Round covers stand for the ears on a robot's head, one each side, and give the plain white skull some shape that can be read from several metres away.

- Each sits on a round flat of the skull, which is sunk in along its top, with an edge of 120.6 mm diameter.
- The skull ends 29 mm ahead of the flat's centre. From there the ear reaches on over the face, which lies deeper than the flat, by about 4 mm at the closest, so nothing of the ear may stand inward of the flat there.
- Two 3.5 × 13 mm tapping screws come from inside the head, through a 3 mm wall, 26 mm above and below the flat's centre.
- No fixing may show from outside.
- The head nods and turns on small servos, so mass counts.
- Painted white. 20 a year.

The ear is a shallow dome, hollow to save mass on the neck's servos. Sintered PA12 with a 3 mm wall does that without a tool, and the open back lets the loose powder out. It is filled and painted to match the skull.

Its diameter is 120 mm, which leaves 0.3 mm to the sunk edge for paint and for the spread of the process. It stands 26 mm high. A rounded shoulder leads into a gently domed face, so light falls differently on it than on the skull.

Two 10 mm posts inside take the screws. Their 2.8 mm pilot holes are 14 mm deep, and the screws bite 10 mm of that after the skull's wall. Posts and outline are symmetric, so the same ear fits left and right.

The part in CadQuery (millimetres):

```python
"""Ear. Its origin is the centre of the skull's flat; Z points out of the head, and Y is upright."""

import cadquery as cq

WALL = 3
EAR_R = 60
EAR_HEIGHT = 26
EAR_SCREWS = (-26, 26)
PILOT = {2.2: 1.7, 2.9: 2.3, 3.5: 2.8, 4.2: 3.3}


def sketch(corners):
    """A closed outline; a corner's third number is its radius."""
    spots = [c[:2] for c in corners]
    outline = cq.Sketch().polygon(spots + spots[:1])
    for x, y, r in (c for c in corners if len(c) > 2):
        outline = outline.reset().vertices(cq.selectors.NearestToPointSelector((x, y, 0))).fillet(r)
    return outline.reset()


def turned(profile):
    """Revolves a profile (radius, z) about Z."""
    return cq.Workplane("XZ").placeSketch(sketch(profile)).revolve(360, (0, 0, 0), (0, 1, 0))


def rods(d, places, level, length):
    return cq.Workplane("XY", origin=(0, 0, level)).pushPoints(places).circle(d / 2).extrude(length)


screws = [(0, v) for v in EAR_SCREWS]
room = turned(
    [(0, -1), (EAR_R - WALL, -1), (EAR_R - WALL, 13.5, 11), (20, EAR_HEIGHT - WALL, 60), (0, EAR_HEIGHT - WALL)]
).cut(rods(10, screws, -1, 40))
piece = (
    turned([(0, 0), (EAR_R, 0), (EAR_R, 16, 14), (20, EAR_HEIGHT, 63), (0, EAR_HEIGHT)])
    .cut(room)
    .cut(rods(PILOT[3.5], screws, 0, 14))
)

result = piece
```
